A guide roller on a paver grab swivels like a castor. This part is the bearing in which its upright stem turns, at the end of a carrying arm.

Requirements, from the point where the stem's axis crosses the arm's middle line:
- The stem is 20 mm thick and is cut to suit the bearing's length. A 30 mm collar on it runs against the lower end.
- Loose washers, 34 mm outside and 21 mm inside, lie on the upper end.
- The arm is a 35 mm square steel tube, and the stem leans 15° from square to it.
- The roller's centre is 73 mm below and 81 mm to the side.
- Steering pushes the roller sideways with up to 300 N.
- The stem turns slowly and often, in wet sand and cement dust, and is looked after on site.

Yearly need: 600.

A slow swivel in sand wants a plain bearing with room for grease, not a close fit. The sleeve is a sawn piece of thick-walled S355 tube, 32 mm outside with a 21 mm bore, so the 20 mm stem has 1 mm of play. The same steel welds directly to the arm. The bore is masked when the weldment is powder-coated.

It reaches 24 mm below the crossing point and 40 mm above. Leaning at 15°, the 35 mm arm still meets it well within both ends, so the weld stays off the running faces. Over 64 mm of length, the push of 300 N at 73 mm loads the lower end with 300 × 113 / 64 = 0.53 kN and the upper end with 0.23 kN.

The 5.5 mm wall gives an M6 grease nipple its full thread. Its hole is on the side away from the arm, 20 mm up, where a grease gun can reach.

The part in FreeCAD (millimetres):

```python
"""Sleeve."""

import FreeCAD as App
import Part
from FreeCAD import Vector

X = Vector(1, 0, 0)
SLEEVE_D = 32
SLEEVE_BORE = 21
SLEEVE_DOWN = 24
SLEEVE_UP = 40
NIPPLE_Z = 20
NIPPLE_TAP = 6  # M6 x 1, cut at the major diameter through one wall


def round_tube(d, bore, z0, z1):
    base = Vector(0, 0, z0)
    outer = Part.makeCylinder(d / 2, z1 - z0, base)
    inner = Part.makeCylinder(bore / 2, z1 - z0, base)
    return outer.cut(inner)


sleeve = round_tube(SLEEVE_D, SLEEVE_BORE, -SLEEVE_DOWN, SLEEVE_UP)
sleeve = sleeve.cut(Part.makeCylinder(NIPPLE_TAP / 2, SLEEVE_D, Vector(0, 0, NIPPLE_Z), X))

result = sleeve
Part.show(result)
```
